The turning housing of a mower's wheel motor joins magnets, bearing and wheel. Datum: the wheel's middle plane, z outward along the axle.

- Magnet ring: 143.94 mm outside, 22 mm wide, centred on z = 0, bonded in. It clears the fixed stator by 0.5 mm all round.
- Fixed stator: from 41 mm radius outward, its iron and windings reach up to z = 14.5. Within 41 mm radius it ends at z = 3, but for a hub of 11 mm radius up to z = 10.8.
- Outer bearing: 32 x 10 mm, from z = 12 to 22. The fixed axle ends at z = 22.
- Inner cover: meets the drum at z = -21, 172 mm across. Its 143.94 mm spigot with an O-ring reaches z = -13.5. The cover holds the inner bearing, from z = -23 to -13, and the spigot centres it in the drum. Six M4 screws on 80 mm radius, the first at 0°.
- Wheel rim: its web lies on z = 20 and centres on a 39 mm boss. Five M5 screws on 33 mm radius, the first at 18°.
- Free radius inside the wheel: 88 mm.
- 13 N·m peak torque; 490 N radial knock; rain and hosing.
- 120,000 a year.

The 0.5 mm air gap rules this part: magnets and bearing must share one axis. I die cast the drum in A380 with 0.5 mm left on, then turn face, magnet bore and bearing seat in one chucking. The seat is 31.98 mm, a press fit for the bearing.

The wall round the magnets is about 3.2 mm. A shoulder at z = 11 sets the magnet ring's place. The outer end is closed over the axle, so no water can enter there and no seal is needed.

Peak torque puts 13 / 0.033 / 5 = 79 N on each rim screw. Their M5 threads are 10 mm deep, in bosses that stand inside the drum. Six pads behind the flange give the M4 cover screws 11 mm of depth. All these holes are cored with draft, then drilled and tapped.

The part in CadQuery (millimetres):

```python
"""Hub drum."""

import math
import cadquery as cq

WEB_Z = (20, 23.5)  # the rim's web
SPOKES = 5
DRUM_BORE, DRUM_WALL, DRUM_FACE, DRUM_FLANGE = 144, 3.2, -21, 172
MAGNET_W = 22
HUB_BEARING, HUB_BEARING_Z, HUB_SEAT = (12, 18.4, 32, 10), (-23, 12), 31.98  # 6201 with seals: bore, inner ring, outside, width; its seats are N7
HUB_BOSS = 39
HUB_SCREW_R = 80
HUB_SCREWS = 6
RIM_SCREW_R = 33


def turned(profile):
    """A solid of revolution about z from (radius, z) corners."""
    return cq.Workplane("XZ").polyline(profile).close().revolve(360, (0, 0, 0), (0, 1, 0))


def at_rim_screws(body):
    """Copies of a body on the z axis, one at each rim screw."""
    shape = body.val()
    return cq.Workplane("XY").polarArray(RIM_SCREW_R, 18, 360, SPOKES).eachpoint(lambda loc: shape.moved(loc))


r, seat, top = DRUM_BORE / 2, HUB_SEAT / 2, HUB_BEARING_Z[1] + HUB_BEARING[3]
bore = [(r - 2, WEB_Z[0] - 4), (r - 1.9, MAGNET_W / 2), (r, MAGNET_W / 2), (r, DRUM_FACE + 1), (r + 0.4, DRUM_FACE)]
pocket = [(0, top + 1), (seat - 3.2, top + 1), (seat - 3, top), (seat, top), (seat, HUB_BEARING_Z[1] + 0.5), (seat + 0.5, HUB_BEARING_Z[1])]

drum = turned([
    *pocket,
    (HUB_BOSS / 2, HUB_BEARING_Z[1]),
    (HUB_BOSS / 2 + 0.3, WEB_Z[0] - 4),
    (HUB_BOSS / 2 + 1.3, WEB_Z[0] - 3),
    (r - 3, WEB_Z[0] - 3),
    *bore,
    (DRUM_FLANGE / 2, DRUM_FACE),
    (DRUM_FLANGE / 2 - 0.2, DRUM_FACE + 3.5),
    (r + DRUM_WALL + 1.4, DRUM_FACE + 3.5),
    (r + DRUM_WALL + 0.4, DRUM_FACE + 4.5),
    (r + DRUM_WALL - 0.4, WEB_Z[0] - 2),
    (r + 1, WEB_Z[0]),
    (HUB_BOSS / 2, WEB_Z[0]),
    (HUB_BOSS / 2 - 0.2, top + 2.5),
    (HUB_BOSS / 2 - 1.2, top + 3.5),
    (0, top + 3.5),
])

# drafted lugs behind the flange, one for each hub screw
lug_outline = (
    cq.Sketch()
    .polygon([(r + 2, -6), (HUB_SCREW_R + 5.2, -5.2), (HUB_SCREW_R + 5.2, 5.2), (r + 2, 6), (r + 2, -6)])
    .vertices(">X")
    .fillet(4.5)
)
lug = cq.Workplane("XY", origin=(0, 0, DRUM_FACE + 1)).placeSketch(lug_outline).extrude(10, taper=2)
for k in range(HUB_SCREWS):
    drum = drum.union(lug.rotate((0, 0, 0), (0, 0, 1), k * 360 / HUB_SCREWS))

# drafted bosses under the web, one for each rim screw
boss_high = WEB_Z[0] - 1 - 4.5
boss_tip = 11 / 2 - boss_high * math.tan(math.radians(3))
boss = turned([(0, WEB_Z[0] - 1), (11 / 2, WEB_Z[0] - 1), (boss_tip, 4.5), (0, 4.5)])
drum = drum.union(at_rim_screws(boss))

RIM_THREAD, RIM_DRILL = 10, 12  # depths of the M5 holes

rim_hole = turned([
    (0, WEB_Z[0]),
    (2.5, WEB_Z[0]),
    (2.5, WEB_Z[0] - RIM_THREAD),
    (2.1, WEB_Z[0] - RIM_THREAD),
    (2.1, WEB_Z[0] - RIM_DRILL),
    (0, WEB_Z[0] - RIM_DRILL - 1.26),
])
drum = drum.cut(at_rim_screws(rim_hole))

hub_holes = (
    cq.Workplane("XY", origin=(0, 0, DRUM_FACE))
    .polarArray(HUB_SCREW_R, 0, 360, HUB_SCREWS)
    .circle(4 / 2)
    .extrude(11)
)
result = drum.cut(hub_holes)
```
